- This is the beam of the inner link in a hand-swung lifting arm. It joins two upright pivots 300 mm apart.
- At each pivot two lugs, 8 mm thick with 60 mm wide tails, hold the bushes. Their inner faces lie 23 mm above and below the beam's centreline, and their tails end 50 mm from the pivot, toward the beam.
- A pin and a bush flange 30 mm across lie between the lugs at each pivot, so the beam must stay at least 20 mm away from the pivot axis.
- A 25 mm square cable duct lies along the top, from 78 to 222 mm from the first pivot.
- Load: up to 232 N·m of bending at the first pivot, and 165 N·m of twist with the outer link at a right angle.
- Everything is welded together, then painted. 40 a year.

Bending and twist come together here, so a closed section is right: 60 × 60 × 3 square tube in S235. Its section modulus is about 11,900 mm³, which gives 232,000 / 11,900 = 19 MPa. The twist adds 165,000 / (2 × 57² × 3) = 8 MPa of shear. The flat top also gives the duct a seat.

The tube is sawn to 250 mm and so starts 25 mm from each pivot. At both ends it is notched above and below, 25 mm long and down to 23 mm from the centreline. The lugs drop into these notches and rest on the edges of the side walls. That sets their height and spacing before any weld is laid, and a vertical load presses on steel as well as on the weld.

Both ends are alike, so the tube cannot be welded in the wrong way round.

The part in CadQuery (millimetres):

```python
"""First link tube, along x. x = 0 is its sawn end, 25 mm from the first pivot; z is up from its centreline."""

import cadquery as cq

WALL = 3  # of the tube
LINK, LINK_R = 60, 5
LINK_1 = 300
TUBE_START, LUG_END = 25, 50  # from the pivot
LUG_SEAT = 23  # the lugs are let into the tube, this far above and below its middle
TUBE_1_L = LINK_1 - 2 * TUBE_START


def square_bar(size, radius, length):
    return cq.Workplane("YZ").rect(size, size).extrude(length).edges("|X").fillet(radius)


def square_tube(size, wall, radius, length):
    return square_bar(size, radius, length).cut(square_bar(size - 2 * wall, radius - wall, length))


notch = LUG_END - TUBE_START
notches = (
    cq.Workplane("XZ", origin=(TUBE_1_L / 2, 0, 0))
    .rarray(TUBE_1_L - notch, LINK / 2 + LUG_SEAT, 2, 2)
    .rect(notch, LINK / 2 - LUG_SEAT)
    .extrude(LINK / 2, both=True)
)

result = square_tube(LINK, WALL, LINK_R, TUBE_1_L).cut(notches)
```
